- 1,000 a year, for an electric cylinder that hangs on the machine by this part alone.
- Datum: the mounting face, on the rod's axis.
- Machine side: a bracket with a 38.1 mm bore and four M4 screws on a 47.14 mm square.
- Barrel side: the barrel's end lies 8 mm behind the datum, with M4 threads on a 34 mm square. Its cavity has side channels 51 mm across and 25 high, which can set the angle.
- The rod, 29.95 mm, slides through. It needs a seat for a bronze bush (head 35.96 mm, 6.3 long, edges broken 0.3 mm) and, ahead of it, for a rubber wiper of 34 mm, 2.5 wide. The bush's tail, 34.97 mm, runs on into the barrel's 35 mm bore and centres this part there.
- Two 4 mm switches must slide in from the front, 3 mm either side of centre and 21.3 above the axis.
- Load: 1,130 N both ways. At the end of travel the bush is struck toward the machine.
- Indoors, dry dust.

Nearly everything here is a bore or pocket square to one face, so I mill it from 6061-T6 plate in two set-ups. Lugs and rod bores come from the rear in one holding, which keeps them true to each other.

The plate is 56 mm square and 8 thick, with a boss of 38.05 mm standing 2 mm into the bracket. The boss also gives length for the wiper, which sits behind a 1 mm lip. Behind it a 36 mm seat takes the bush. The ledge between 34 and 36 mm carries the end stop: 1,130 N on about 74 mm² is 15 MPa.

Two lugs, 2 mm high and 50.9 mm over their outer faces, enter the barrel's channels and set the angle. The M4 heads sink 4.2 mm, below the mounting face. A notch open to the top edge lets the switches in, and leaves at least 1 mm to the bush seat.

The part in CadQuery (millimetres):

```python
"""Front flange."""

import cadquery as cq

EDGE = 0.3  # edge break and lead-in
NEMA_SQUARE = 47.14
NEMA_HOLE = 5
NEMA_PILOT = 38.1
PILOT_D = NEMA_PILOT - 0.05
FRAME = 56
CHANNEL_W = 51  # the barrel's side channels
CHANNEL_H = 25
PORT_SQUARE = 34
GROOVE_PITCH = 6  # two C-slots for 4 mm round cylinder switches
GROOVE_D = 4.4
GROOVE_NECK = 3.4
GROOVE_Y = 21.3
NOTCH_W = GROOVE_PITCH + GROOVE_NECK
NOTCH_Y = 20.3
PLATE_T = 8
PLATE_R = 2
BOSS_H = 2
SCREW_HOLE = 4.5
SINK_D = 7.5
SINK_DEPTH = 4.2
LIP_D = 31
LIP_T = 1
LUG_W = 4  # lugs in the barrel's channels clock the flange
LUG_H = 2
LUG_R = 1.5
LUG_PLAY = 0.1
WIPER_D = 34
WIPER_W = 2.5
BUSH_SEAT = 36
BUSH_Z = LIP_T + WIPER_W - BOSS_H

GROOVES = [(side * GROOVE_PITCH / 2, GROOVE_Y) for side in (-1, 1)]
LUG_X = (CHANNEL_W - LUG_PLAY - LUG_W) / 2

plate = (
    cq.Workplane("XY")
    .box(FRAME, FRAME, PLATE_T, centered=(True, True, False))
    .edges("|Z")
    .fillet(PLATE_R)
    .faces("<Z")
    .workplane(origin=(0, 0, 0))
    .rect(NEMA_SQUARE, NEMA_SQUARE, forConstruction=True)
    .vertices()
    .hole(NEMA_HOLE)
    .faces("<Z")
    .workplane(origin=(0, 0, 0))
    .rect(PORT_SQUARE, PORT_SQUARE, forConstruction=True)
    .vertices()
    .cboreHole(SCREW_HOLE, SINK_D, SINK_DEPTH)
    .faces("<Z")
    .chamfer(EDGE)
)

lugs = (
    cq.Workplane("XY", origin=(0, 0, PLATE_T))
    .pushPoints([(-LUG_X, 0), (LUG_X, 0)])
    .box(LUG_W, CHANNEL_H - LUG_PLAY, LUG_H, centered=(True, True, False))
    .edges("|Z")
    .fillet(LUG_R)
    .faces(">Z")
    .chamfer(EDGE)
)

boss = cq.Workplane("XY").circle(PILOT_D / 2).extrude(-BOSS_H).faces("<Z").chamfer(EDGE)

# lip, wiper groove and bush seat
bore = (
    cq.Workplane("XZ")
    .polyline([
        (0, -BOSS_H),
        (LIP_D / 2, -BOSS_H),
        (LIP_D / 2, LIP_T - BOSS_H),
        (WIPER_D / 2, LIP_T - BOSS_H),
        (WIPER_D / 2, BUSH_Z),
        (BUSH_SEAT / 2, BUSH_Z),
        (BUSH_SEAT / 2, PLATE_T - EDGE),
        (BUSH_SEAT / 2 + EDGE, PLATE_T),
        (0, PLATE_T),
    ])
    .close()
    .revolve(360, (0, 0), (0, 1))
)

# the switches slide in through this notch
notch = (
    cq.Workplane("XY")
    .center(0, NOTCH_Y + FRAME / 2)
    .rect(GROOVE_PITCH, FRAME)
    .extrude(PLATE_T)
    .union(
        cq.Workplane("XY")
        .center(0, GROOVE_Y + FRAME / 2)
        .rect(NOTCH_W, FRAME)
        .extrude(PLATE_T)
    )
    .union(cq.Workplane("XY").pushPoints(GROOVES).circle(GROOVE_D / 2).extrude(PLATE_T))
)

result = plate.union(lugs).union(boss).cut(bore).cut(notch)
```
